This piece hangs a gripper on the servo that rolls it. Nothing else supports the gripper.

Take the centre of the servo horn's face as origin, with y forward along the roll axis and z up.
- Horn: 20 mm disc, four M2 threads on a 14.5 mm circle, pilot 7.95 mm diameter and 1.5 mm high. The centre screw's head is 5.6 mm and stays reachable from the front.
- Gripper plate: 2 mm thick, top face at z 0, rear edge at y 5.5. Two M3 screws come down through it at x ±6, y 10. Their spacers are cut to suit your part.

Worst load: 500 g held 100 mm ahead of the horn, plus the gripper's own 110 g, together about 0.53 N m. The servo rolls with up to 1.47 N m. Required: 3,000 a year.

The horn's face stands upright and the gripper plate lies flat, so the coupling is an L with one bend, laser cut from 2 mm 5052 sheet.

The flat leg lies 11 mm below the roll axis, which leaves the horn's screws free above the bend. The four horn holes are turned 45°. With one hole straight below the centre, at 7.25 mm, it would fall in the bend, which starts at 7 mm; turned, the lowest holes sit at 5.1 mm. They are drilled after bending, so the bend cannot distort them.

The 8 mm centre hole is reamed to fit the pilot and puts the gripper on the roll axis. The flat leg is tapped M3 for the two plate screws, with 7 mm spacers between leg and plate.

The servo's stall torque stresses the 21 mm wide leg most: 3 × 1,470 N mm / (21 × 2²) = 53 MPa in shear.

The model, in FreeCAD:

```python
"""Roll coupling. The horn's face lies at y -29.5 here, not at y 0; x and z start on the roll axis."""

import math

import FreeCAD as App
import Part
from FreeCAD import Vector

SHEET, BEND_R = 2, 2
KNEE = SHEET + BEND_R
CLOSE = {2: 2.2, 3: 3.2}  # clearance holes, ISO 273 fine
SERVO_L = 44.4
SERVO_H = 27
SERVO_NOSE = 11.2
SERVO_FACE = SERVO_H / 2
SERVO_MID = SERVO_L / 2 - SERVO_NOSE
HORN_FACE = 18.5
HORN_PCD = 14.5
HORN_HOLES = [(HORN_PCD / 2 * x, HORN_PCD / 2 * y) for x, y in ((1, 0), (0, 1), (-1, 0), (0, -1))]
CENTRE_HOLE = 8
CRADLE_Z = (SERVO_MID - 24.5, SERVO_MID + 24.5)
HOLDER_Z = (CRADLE_Z[1], 74.5)
ROLL_Z = HOLDER_Z[1] - SHEET - SERVO_FACE
PALM_Z = 107
COUPLING_W, COUPLING_DROP, COUPLING_L = 21, 11, 15
PALM_BOLTS = [(x, -19.5) for x in (-6, 6)]


def holes(points, d, axis):
    """Cylinders through the sheet, from points on its face along axis."""
    return [Part.makeCylinder(d / 2, SHEET, point, axis) for point in points]


def horn_face(y):
    axis = Vector(0, 1, 0)
    screws = holes([Vector(x, y, z) for x, z in HORN_HOLES], CLOSE[2], axis)
    screws = [s.rotated(Vector(0, 0, 0), axis, 45) for s in screws]
    return screws + holes([Vector(0, y, 0)], CENTRE_HOLE, axis)


face = ROLL_Z + HORN_FACE - PALM_Z
end = face + COUPLING_L


def at(y, z):
    return Vector(-COUPLING_W / 2, y, z)


def bend(r):
    """A right-angle bend of radius r, from the horn's face to the palm."""
    y, z = face + KNEE, KNEE - COUPLING_DROP
    m = r * math.sqrt(0.5)
    return Part.Arc(at(y - r, z), at(y - m, z - m), at(y, z - r)).toShape()


def line(a, b):
    return Part.LineSegment(a, b).toShape()


# The bent sheet, seen from the side
profile = Part.Wire([
    line(at(face, COUPLING_DROP), at(face, KNEE - COUPLING_DROP)),
    bend(KNEE),
    line(at(face + KNEE, -COUPLING_DROP), at(end, -COUPLING_DROP)),
    line(at(end, -COUPLING_DROP), at(end, SHEET - COUPLING_DROP)),
    line(at(end, SHEET - COUPLING_DROP), at(face + KNEE, SHEET - COUPLING_DROP)),
    bend(BEND_R),
    line(at(face + SHEET, KNEE - COUPLING_DROP), at(face + SHEET, COUPLING_DROP)),
    line(at(face + SHEET, COUPLING_DROP), at(face, COUPLING_DROP)),
])
p = Part.Face(profile).extrude(Vector(COUPLING_W, 0, 0))

# Rounded corners at the top of the horn's face and at the end of the palm
corners = [e for e in p.Edges
           if abs(e.Length - SHEET) < 1e-4 and abs(e.CenterOfMass.z - COUPLING_DROP) < 1e-4]
p = p.makeFillet(4, corners)
corners = [e for e in p.Edges
           if abs(e.Length - SHEET) < 1e-4 and abs(e.CenterOfMass.y - end) < 1e-4]
p = p.makeFillet(3, corners)

bolts = holes([Vector(x, y, -COUPLING_DROP) for x, y in PALM_BOLTS], 3, Vector(0, 0, 1))
for hole in horn_face(face) + bolts:
    p = p.cut(hole)

result = p
Part.show(result)
```
